An operator sets the distance of the cut line on our gas cutting carriage by turning a short vertical shaft. It needs a handle that gloved fingers can turn finely while the torch burns.

The shaft is 7.96 mm in diameter and reaches 10.5 mm above the handle's underside, which is the datum. It has a flat 3.4 mm from its axis, 6 mm long, centred 4.5 mm up. The underside rests on a spring washer of 8.4 x 16 mm. Nothing else stands near the handle at its own height.

One turn moves the torch 42.7 mm, and we want settings to half a millimetre. Normal torque is about 0.15 N m; against the end stop expect 1 N m. Sparks fall on it. Quantity: 400 a year.

Half a millimetre of torch travel is only 4° of turn, so the fingers need some leverage and a clear feel of angle. Two flat wings give both better than a round knob. They span 30 mm, so 1 mm at a wing's tip moves the torch 0.45 mm.

I turn the outline from 6061-T6 bar and mill the wings from it, 4 mm thick. The hub below is 16 mm, the same as the spring washer it rests on, and flares into the wings so that they are well rooted. Total height is 23 mm.

The 8 mm bore is reamed 11.5 mm deep, so the 10.5 mm of shaft never bottoms and the washer stays in charge of the end play. An M4 set screw, 4.5 mm up, bears on the flat. It carries the 1 N m by shape and comes out with a key for service.

The part in CadQuery (millimetres):

```python
"""Wing handle."""

import cadquery as cq

DRILL_POINT = 0.3  # height of a 118 degree point, in diameters

WING_THICK, WING_ROOT = 4, 16.5


def wing_relief():
    """What the cutter takes away on one side of the wings, round the hub."""
    return (
        cq.Workplane("XY", origin=(0, WING_THICK / 2, 0))
        .box(52, 24, WING_ROOT, centered=(True, False, False))
        .cut(cq.Workplane("XY").circle(8.2).extrude(WING_ROOT))
        .edges("|Z")
        .edges(cq.selectors.BoxSelector((-9, 1, 0), (9, 3, WING_ROOT)))
        .fillet(4.2)
    )


handle = (
    cq.Workplane("XZ")
    .polyline([(0, 0), (7.5, 0), (8, 0.5), (8, 9), (15, 17), (15, 21.5), (13.5, 23), (0, 23)])
    .close()
    .revolve(360, (0, 0, 0), (0, 1, 0))
)

for side in (0, 180):
    slab = cq.Workplane("XY", origin=(0, WING_THICK / 2, WING_ROOT)).box(
        40, 20, 30 - WING_ROOT, centered=(True, False, False)
    )
    handle = handle.cut(wing_relief().rotate((0, 0, 0), (0, 0, 1), side))
    handle = handle.cut(slab.rotate((0, 0, 0), (0, 0, 1), side))

# Reamed 8 mm bore, drilled 1 mm deeper
knob_bore = (
    cq.Workplane("XZ")
    .polyline([
        (0, 0), (4.3, 0), (4, 0.3), (4, 11.5),
        (3.9, 11.5), (3.9, 12.5), (0, 12.5 + DRILL_POINT * 7.8),
    ])
    .close()
    .revolve(360, (0, 0, 0), (0, 1, 0))
)

# M4 cross hole into the bore, at the major diameter
knob_tap = (
    cq.Workplane("XY", origin=(0, 8, 4.5))
    .polyline([(0, 0), (2.2, 0), (2, -0.2), (2, -4.6), (0, -4.6)])
    .close()
    .revolve(360, (0, 0, 0), (0, 1, 0))
)

result = handle.cut(knob_bore).cut(knob_tap)
```
